A telemetry aerial trails from a drone's lower wing. Something has to hold it off the skin and cover the hole where its cable comes out.

- Distances are behind the wing's nose, heights from its chord plane.
- From 303 mm back to the trailing edge at 460 mm, the skin is straight and slopes at 8°. It is 20.4 mm high 318 mm back.
- The cable hole is 18 mm across, 350 mm back.
- The aerial is a 12 mm rod, 180 mm long, weighing 25 g. Its 8 mm spigot is 12 mm long. It points aft, parallel to the chord, 20 mm high, with its shoulder 445 mm back.
- Air at 1.2 kPa can strike the rod from the side.
- It sits in rain and must not screen radio.
- Annual need: 40.

I make it as a small hollow shoe in sintered PA12, painted. The plastic lets radio through, and the sloped underside costs nothing extra in a print.

The shoe is 28 mm wide and 134 mm long, rounded in front and cut flat behind to meet the aerial's shoulder. Its top is level, 31 mm above the chord plane, so it grows taller toward the tail as the skin falls away. The underside follows the skin with 0.1 mm for glue.

Inside is a 20 mm wide channel, which spans the 18 mm cable hole and leads to the aerial. Side walls are 4 mm and the roof 3 mm. The rear wall is 8 mm, with an 8.2 mm hole for the spigot. Side wind of about 2.6 N on the rod bends it with 0.23 N m, little for that depth of wall.

CAD program (build123d, mm):

```python
"""Whip foot. X runs forward, with the wing's nose at X = 1335; Y is the height from the chord plane."""

import math
from functools import cache
from build123d import *

SPAN = 2540  # between rotor axes
BOND = 0.1
LEADING_X = 1335
FOIL = [(12, 54), (70, 20), (370, 16), (1250, 8)]  # radius and turn of each arc from the nose; a straight follows
WHIP_X = (890, 1010)
WHIP_Y = 20
X = Vector(1, 0, 0)
Z = Vector(0, 0, 1)
UP = (Align.CENTER, Align.CENTER, Align.MIN)


def sin(a):
    return math.sin(math.radians(a))


def cos(a):
    return math.cos(math.radians(a))


def tan(a):
    return math.tan(math.radians(a))


def mean(pair):
    return (pair[0] + pair[1]) / 2


def extent(pair):
    return pair[1] - pair[0]


def at(point, axis, x=None):
    """The place whose Z is axis."""
    return Plane(point, x_dir=x, z_dir=axis).location


def block(xs, ys, zs, mode=Mode.ADD):
    """A box between limits, in the open builder."""
    with Locations((mean(xs), mean(ys), mean(zs))):
        Box(abs(extent(xs)), abs(extent(ys)), abs(extent(zs)), mode=mode)


def rod(d, start, along, length, mode=Mode.ADD):
    """A cylinder from a point, in the open builder."""
    with Locations(at(start, along)):
        Cylinder(d / 2, length, align=UP, mode=mode)


def band(xs, ys=(-500, 500), mode=Mode.ADD):
    """A rectangle between limits, in the open sketch."""
    with Locations((mean(xs), mean(ys))):
        Rectangle(abs(extent(xs)), abs(extent(ys)), mode=mode)


def arcs(start, slope, steps, inset=0.0, way=-1):
    """Tangent arcs that crown over from a slope, each as three points, and the slope at their end."""
    (x, y), out = start, []
    for r, turn in steps:
        cx, cy = x + way * r * sin(slope), y - r * cos(slope)
        out.append([(cx - way * (r - inset) * sin(a), cy + (r - inset) * cos(a)) for a in (slope, slope - turn / 2, slope - turn)])
        slope -= turn
        x, y = cx - way * r * sin(slope), cy + r * cos(slope)
    return out, slope


def foil_line(inset=0.0):
    """The arcs of one side of the aerofoil, and where its straight meets the chord."""
    bows, slope = arcs((LEADING_X, 0), 90, FOIL, inset)
    x, y = bows[-1][-1]
    return bows, (x + y / tan(slope), 0)


@cache
def foil(inset=0.0):
    bows, tail = foil_line(inset)
    with BuildSketch() as sketch:
        with BuildLine():
            for bow in bows:
                ThreePointArc(*bow)
            Line(bows[-1][-1], tail)
            mirror(about=Plane.XZ)
        make_face()
    return sketch.sketch


@cache
def wing_solid(inset):
    with BuildPart() as wing:
        extrude(foil(inset), amount=SPAN / 2, dir=Z, both=True)
    return wing.part


CHORD = (860, LEADING_X + 5)

with BuildPart() as foot:
    with BuildSketch(Plane.XZ):
        SlotCenterPoint((mean(WHIP_X), 0), (WHIP_X[0], 0), 28)
        band((WHIP_X[0], CHORD[1]), mode=Mode.INTERSECT)
    extrude(amount=-WHIP_Y - 11)
    block((WHIP_X[0] + 8, WHIP_X[1]), (0, WHIP_Y + 8), (-10, 10), Mode.SUBTRACT)
    rod(8.2, (WHIP_X[0], WHIP_Y, 0), X, 9, Mode.SUBTRACT)
    add(wing_solid(-BOND), mode=Mode.SUBTRACT)

result = foot.part
```
